Design the guard round one 152.4 mm propeller of a quadcopter that bumps into walls at walking pace; the same piece should serve all four corners, 2,400 a year. Measured from the motor's axis (x outboard) and the underside of the lower frame plate, it is held by two 5 mm posts at (-50.5, ±74), between plates whose facing sides are at 4 and 39 mm height and whose edges follow a circle of 83.3 radius; the plates' ears end on lines from (-51, ±83) to (-41, ±69.5). The blade tips turn at 28 to 30 mm height. Two arms, 10 wide and 4 high, leave inboard at 39.4 degrees either side of -x, either of them may carry wires up to 6.5 mm high, and electronics beyond the inboard wall, 10 to 24 mm up, want some of the propeller's air. A foam bumper, 4 mm thick, is glued round the outboard face.

At 2,400 a year a mould pays, and polycarbonate takes knocks without shattering. The mould opens along the motor's axis, parted at 35 mm height, with 0.6 degrees of draft each way.

The bore's narrowest radius is 80.5 mm, 4.3 mm off the blade tips. Inboard the wall is round, 2.5 mm thick at the parting line and about 40 mm high, because it closes the 35 mm between the plates and overlaps their edges. Outboard it only has to cover the tips, so it drops to 20 mm high, but it is 4 mm thick there, where it meets walls through the foam.

The post holes taper from both ends to 5.2 mm halfway up, so two core pins can form them. The fairings round them are cored from below. Notches 8.5 mm high clear arms and wires. One slide forms two windows in the inboard wall for the cooling air. How hard a knock it survives has to be tested.

CAD program (CadQuery, mm):

```python
"""Duct. x outward from the motor's axis. One piece serves all four corners."""

from math import atan2, cos, degrees, pi, radians, sin, sqrt, tan
import cadquery as cq

MOTOR_X, MOTOR_Y = 109, 89.5
ARM_ANGLE = degrees(atan2(MOTOR_Y, MOTOR_X))
BOTTOM_T = 4
BAY = 35
ARM_W = 10
STANDOFF_D = 5
DUCT_POST = (-50.5, 74)  # from the motor's axis, x outward
EAR_END = [(-51, 83), (-41, 69.5)]  # where the plates' ears end on a duct
BORE_R, INBOARD_R, OUTBOARD_R = 80.5, 83, 84.5
DUCT_CORNER_R, BOSS_R, FAIRING_X = 14, 4.3, -14
DUCT_PARTING, DRAFT, DUCT_LIP_R = 35, 0.6, 0.9
FAIRING_CORE = [(-52.8, 63.5), (-52.8, 69.4), (-47.8, 69.9), (-45.8, 73), (-46.2, 77.2), (-25, 80.9), (-25, 78.5), (-33, 75.7), (-41.5, 71.4)]
DUCT_TOP = [(-15, 41.2, 80), (27, 38, 80)]
DUCT_BOTTOM = [(-26, 1.5, 15), (-1, 12.8, 60), (27, 18, 50)]
DUCT_WINDOWS = [(-12.25, 18.5), (7.25, 13.5)]  # middle, width
WINDOW_Z, WINDOW_H, NOTCH_H = 14.75, 9.5, 8.5
FOAM_BEND_R = DUCT_CORNER_R + OUTBOARD_R - BORE_R
SIDES = (1, -1)


def both(half):
    """The corners of a right half, and their mirror images."""
    return half + [(-p[0], *p[1:]) for p in reversed(half) if p[0]]


def polar(r, angle, centre=(0, 0)):
    return centre[0] + r * cos(radians(angle)), centre[1] + r * sin(radians(angle))


def outline(corners, r=0, via=None):
    """A polygon with corners rounded to r; a corner (x, y, radius) has its own.

    With via, the side from the last corner to the first is an arc through that point.
    """
    points = [p[:2] for p in corners]
    path = cq.Workplane().polyline(points)
    if via:
        path = path.threePointArc(via, points[0])
    shape = cq.Sketch().face(path.close().val())
    for x, y, *own in corners:
        if radius := own[0] if own else r:
            shape = shape.vertices(cq.selectors.NearestToPointSelector((x, y, 0))).fillet(radius).reset()
    return shape


FAIRING_SLOPE = degrees(atan2(OUTBOARD_R - BOSS_R - DUCT_POST[1], FAIRING_X - DUCT_POST[0]))
HALF_FLAT = OUTBOARD_R * tan(pi / 8)
FAIRING_START = polar(BOSS_R, 90 + FAIRING_SLOPE, DUCT_POST)
FAIRING_END = (FAIRING_START[0] + (OUTBOARD_R - FAIRING_START[1]) / tan(radians(FAIRING_SLOPE)), OUTBOARD_R)


def side_view(bottom, top):
    """What lies between a lower and an upper edge, seen along y."""
    return outline([(-100, bottom[0][1]), *bottom, (100, bottom[-1][1]), (100, top[-1][1]), *top[::-1], (-100, top[0][1])])


def duct_outside():
    x = DUCT_POST[0] - BOSS_R
    half = [(OUTBOARD_R, HALF_FLAT, FOAM_BEND_R), (HALF_FLAT, OUTBOARD_R, FOAM_BEND_R), (*FAIRING_END, FOAM_BEND_R),
            (x, FAIRING_START[1] + (x - FAIRING_START[0]) * tan(radians(FAIRING_SLOPE)), BOSS_R),
            (x, sqrt(INBOARD_R**2 - x**2), 2)]
    return outline([(px, -py, r) for px, py, r in reversed(half)] + half, via=(-INBOARD_R, 0))


def duct_bore():
    flat = BORE_R * tan(pi / 8)
    return outline([(0, -BORE_R, 0), (flat, -BORE_R), (BORE_R, -flat), (BORE_R, flat), (flat, BORE_R), (0, BORE_R, 0)],
                   DUCT_CORNER_R, via=(-BORE_R, 0))


def duct_windows():
    """The room that the mould's slide takes in the inboard wall."""
    plan = cq.Sketch()
    for middle, width in DUCT_WINDOWS:
        plan = plan.push([(middle, WINDOW_Z)]).rect(width + 0.4, WINDOW_H + 0.4).reset()
    plan = plan.vertices().fillet(1.7).reset()
    return cq.Workplane("YZ", origin=(-90, 0, 0)).placeSketch(plan).extrude(15, taper=1)


def duct_post_hole(k):
    """Two tapered pins that meet halfway up a standoff."""
    middle, end = STANDOFF_D / 2 + 0.1, STANDOFF_D / 2 + 0.28
    return (
        cq.Workplane("XZ", origin=(DUCT_POST[0], k * DUCT_POST[1], BOTTOM_T))
        .polyline([(0, 0), (end, 0), (middle, BAY / 2), (end, BAY), (0, BAY)])
        .close()
        .revolve(360, (0, 0), (0, 1))
    )


def on_lip(edge):
    """Whether an edge runs along the top of a wall, not across it."""
    across = edge.BoundingBox().xlen < 0.01 and edge.Length() < 10
    return min(v.Z for v in edge.Vertices()) > DUCT_TOP[-1][1] - 0.01 and not across


parting = cq.Workplane("XY", origin=(0, 0, DUCT_PARTING))
outside, bore = duct_outside(), duct_bore()
part = parting.placeSketch(outside).extrude(8, taper=DRAFT)
part = part.union(parting.placeSketch(outside).extrude(-DUCT_PARTING, taper=DRAFT))
for height in (8, -DUCT_PARTING):
    part = part.cut(parting.placeSketch(bore).extrude(height, taper=-DRAFT))
part = part.intersect(cq.Workplane("XZ").placeSketch(side_view(DUCT_BOTTOM, DUCT_TOP)).extrude(100, both=True))
part = part.edges().filter(on_lip).fillet(DUCT_LIP_R)

(x0, y0), (x1, y1) = [(x + 0.4, y) for x, y in EAR_END]
seat = outline([(x0, y0), (x1, y1), (x1, -y1), (x0, -y0), (-61, -y0), (-61, y0)]).circle(INBOARD_R, mode="s")
for z, height in ((BOTTOM_T + BAY, 4), (BOTTOM_T, -4)):  # seats for the plates' ears
    part = part.cut(cq.Workplane("XY", origin=(0, 0, z + height)).placeSketch(seat).extrude(-height, taper=1))

for k in SIDES:
    # the fairing is cored from below
    core = outline([(x, k * y) for x, y in FAIRING_CORE], 0.7)
    part = part.cut(cq.Workplane("XY").placeSketch(core).extrude(BOTTOM_T + BAY - 2.5, taper=DRAFT))
    # notch for an arm and its wires
    notch = (
        cq.Workplane("YZ", origin=(-90, 0, 0))
        .polyline(both([(ARM_W / 2 + 1.5, 0), (ARM_W / 2 + 1, NOTCH_H)]))
        .close()
        .extrude(14)
        .rotate((0, 0, 0), (0, 0, 1), k * ARM_ANGLE)
    )
    part = part.cut(notch).cut(duct_post_hole(k))

result = part.cut(duct_windows())
```
